Two tyres of a transfer cart are lowered together, and this part ties them to their lifting cylinders. Datum: midway between the tyre axes, on the outer face. The axes are at ±400 mm. On each, against the inner face, sits a bearing housing, 140 mm in diameter, with a 95.85 mm spigot 20 mm long, four M10 screws on a 115 mm circle at 0 and 90 degrees, and four M8 through-screws between them. The cylinders push at ±200 mm through welded forks that reach out to ±230 mm. Tyres and cylinders both act 55 mm outside the outer face. Guide screws in the cart's frame, on the outer side at ±100 mm, are set from the inner side with a 10 mm hexagon key once the carrier is in place. They lie 25 mm above the axes when the carrier stands 55 mm above its lowest place, and are set there. One tyre may carry 1,100 kg. Both axes must be parallel. Forty a year.

The tyre's load acts 65 mm from the middle of a 20 mm plate, so between housing and fork it twists the plate: 10.8 kN x 65 mm = 700 N m. At 20 x 150 mm that is 38 MPa and 0.14 degrees over the free 100 mm. A 12 mm plate would twist about 0.6 degrees and let the tyre lean, so twist sets the thickness. The 20 mm also matches the spigot.

The 150 mm depth backs the whole 140 mm housing, and the ends are rounded about the tyre axes. Bending between the cylinders is 10.8 kN x 200 mm / 65 cm³ = 33 MPa at the key holes.

S235 plate is laser-cut and drilled. After all welding, both 96 mm spigot seats are milled and the inner face under both housings is skimmed, in one set-up. The skimmed faces make the axes parallel, as the housings are screwed up against them; the spigots alone, with 0.15 mm of play over 20 mm, could lean 0.4 degrees. Round each seat are four 11 mm and four 9 mm clearance holes. Two 26 mm holes let the key through to the guide screws.

CAD program (CadQuery, mm):

```python
"""Carrier plate."""

from math import cos, radians, sin
import cadquery as cq

SIDES = (-1, 1)  # near and far
CLEAR = {3: 3.4, 4: 4.5, 5: 5.5, 6: 6.6, 8: 9, 10: 11, 12: 13.5, 16: 17.5}  # ISO 273 clearance holes
TYRE_Y = 400
TYRE_Z = 165
GUIDE_Y = 100
SLEEVE_Z = 165
WEAR_UPS = (25, 165)
WEAR_ACCESS = 26
CARRIER_T = 20
CARRIER_H = 150
SPIGOT_D = 96
HOUSING_PCD = 115


def polar(pcd, count, start=0):
    return [(pcd / 2 * cos(radians(start + k * 360 / count)), pcd / 2 * sin(radians(start + k * 360 / count))) for k in range(count)]


FIX_HOLES, TIE_HOLES = polar(HOUSING_PCD, 4), polar(HOUSING_PCD, 4, 45)
KEY_HOLES = [(s * GUIDE_Y, SLEEVE_Z + WEAR_UPS[0] - TYRE_Z) for s in SIDES]  # the key's way to the guide screws

result = (
    cq.Workplane("XY")
    .slot2D(2 * TYRE_Y + CARRIER_H, CARRIER_H)
    .pushPoints([(s * TYRE_Y, 0) for s in SIDES])
    .circle(SPIGOT_D / 2)
    .pushPoints([(s * TYRE_Y + x, y) for s in SIDES for x, y in FIX_HOLES])
    .circle(CLEAR[10] / 2)
    .pushPoints([(s * TYRE_Y + x, y) for s in SIDES for x, y in TIE_HOLES])
    .circle(CLEAR[8] / 2)
    .pushPoints(KEY_HOLES)
    .circle(WEAR_ACCESS / 2)
    .extrude(CARRIER_T)
)
```
